We need a clamp that keeps a small galvanometer motor from turning or sliding in its seat while it swings a laser mirror to and fro. It must also centre the cap that covers the motor.

Take the motor's axis on the mounting face as datum, with y across and z up. The motor is 14.3 mm in diameter and stands 25.5 mm out of the face. The face has two M2.5 threads, 5.8 mm deep, at (10.5, 0) and (4, 9.3). The cap's bore is 29 mm, centred at (0, −1.5), and slides on from behind. A 4.4 mm cable bundle must pass inside the cap on the −y side. A temperature probe, 3 mm in diameter and 7 mm long, has to read the motor's heat.

The air is dry, and no oil is allowed near the optics. Build rate: 1,500 a year.

A slit ring grips the motor evenly and lets it be turned to its zero before tightening. It is milled from 6061-T6 and anodised, 9 mm thick, with a reamed 14.32 mm seat.

The rim is 28.9 mm in diameter and centred 1.5 mm below the motor, so the cap locates on it with 0.1 mm of play. A flat at y −9.5 leaves 5 mm to the cap's bore for the 4.4 mm bundle. It also leaves 2.3 mm of wall beside the motor, which is the part that bends when the clamp closes.

The 1 mm slit runs downward. Both fixing screws sit on the +y side of it, so the other jaw is free to move. An M2.5 pinch screw crosses the slit below the motor, with its head sunk in the flat. The probe's hole is 6 mm deep and leaves only 1.2 mm of metal to the motor.

The part in build123d (millimetres):

```python
"""Motor clamp."""

from collections import namedtuple
from math import radians, tan
from build123d import *

TOP = 15
BOTTOM = -18
MID = (TOP + BOTTOM) / 2
MOTOR_D = 14.3
CLAMP_T, SLIT, PINCH_Y, PINCH_Z, PROBE_AT = 9, 1, -4.5, -11.2, (-5.5, 8.3)
CLAMP_FLAT = -9.5
CLAMP_AT = [(10.5, 0), (4, 9.3)]
INSERT_D = 5
CAP_BORE = 29
X = Vector(1, 0, 0)
Y = Vector(0, 1, 0)
PITCH = {2: 0.4, 2.5: 0.45, 3: 0.5, 4: 0.7, INSERT_D: 0.5, 6: 1}
Outline = namedtuple("Outline", "plane corners start end")  # corners (a, b, radius), extruded from start to end
Holes = namedtuple("Holes", "spots way d depth kind", defaults=["drill"])  # drill, flat, bore, ream, tap, flat tap, sink


def spot(frame, x=0, y=0, z=0):
    return (frame * Pos(x, y, z)).position


def across(x, places, frame=Pos()):
    return [spot(frame, x, y, z) for y, z in places]


def box(a0, a1, b0, b1, radius=0):
    return [(a0, b0, radius), (a1, b0, radius), (a1, b1, radius), (a0, b1, radius)]


def sketch_of(outline):
    with BuildSketch(outline.plane.offset(outline.start), mode=Mode.PRIVATE) as sketch:
        Polygon(*[c[:2] for c in outline.corners], align=None)
        for a, b, radius in outline.corners:
            if radius:
                fillet(sketch.vertices().sort_by_distance((a, b, 0))[0], radius)
    return sketch.sketch


def pad(outline, mode=Mode.ADD):
    extrude(sketch_of(outline), outline.end - outline.start, dir=outline.plane.z_dir, mode=mode)


def cut(*outlines):
    for outline in outlines:
        pad(outline, Mode.SUBTRACT)


def spin(points, plane=Plane.XY, mode=Mode.ADD):
    """Revolves (x, diameter) points about the plane's x axis."""
    with BuildSketch(plane, mode=Mode.PRIVATE) as sketch:
        Polygon(*[(x, d / 2) for x, d in points], align=None)
    revolve(sketch.sketch, Axis(plane.origin, plane.x_dir), mode=mode)


def pilot(holes):
    """Diameter and depth of the drill that goes before a tap or reamer."""
    if "tap" in holes.kind:
        return holes.d - PITCH[holes.d], holes.depth + 1.8 * PITCH[holes.d]
    if holes.kind == "ream":
        return round(holes.d - 0.2, 1), holes.depth + 0.6
    return holes.d, holes.depth


def drill(*groups):
    for holes in groups:
        core, deep = pilot(holes)
        point = 0 if holes.kind in ("flat", "flat tap", "bore") else core / 2 * tan(radians(20))
        mouth = [(0, holes.d), (holes.depth, holes.d)]
        if holes.kind == "sink":
            mouth = [(0, holes.d + 2.3), (1.15, holes.d), (deep, holes.d)]
        steps = mouth + ([(holes.depth, core), (deep, core)] if core < holes.d else [])
        for p in holes.spots:
            plane = Plane(p, x_dir=holes.way, z_dir=Plane(p, z_dir=holes.way).x_dir)
            spin([(0, 0), *steps, (deep + point, 0)], plane, Mode.SUBTRACT)


CLAMP_D = CAP_BORE - 0.1
CLAMP_WAY = Outline(Plane.YZ, box(CLAMP_FLAT - 12, CLAMP_FLAT, -20, 20), 0, CLAMP_T)
CLAMP_SLIT = Outline(Plane.YZ, box(-SLIT / 2, SLIT / 2, BOTTOM, 0), 0, CLAMP_T)
CLAMP_HOLES = {
    "motor seat": Holes([(CLAMP_T, 0, 0)], -X, MOTOR_D + 0.02, CLAMP_T + 0.5, "ream"),
    "fixing screws": Holes(across(CLAMP_T, CLAMP_AT), -X, 2.7, CLAMP_T + 0.5),
    "probe": Holes(across(CLAMP_T, [PROBE_AT]), -X, 3.1, 6, "flat")}
PINCH_HOLES = {
    "screw head": Holes([(CLAMP_T / 2, CLAMP_FLAT, PINCH_Z)], Y, 4.8, PINCH_Y - CLAMP_FLAT, "flat"),
    "near jaw": Holes([(CLAMP_T / 2, PINCH_Y, PINCH_Z)], Y, 2.7, -PINCH_Y, "flat"),
    "far jaw": Holes([(CLAMP_T / 2, 0, PINCH_Z)], Y, 2.5, 13, "tap")}

with BuildPart() as clamp:
    with BuildSketch(Plane.YZ), Locations((0, MID)):
        Circle(CLAMP_D / 2)
    extrude(amount=CLAMP_T)
    cut(CLAMP_WAY, CLAMP_SLIT)
    drill(*CLAMP_HOLES.values(), *PINCH_HOLES.values())

result = clamp.part
```
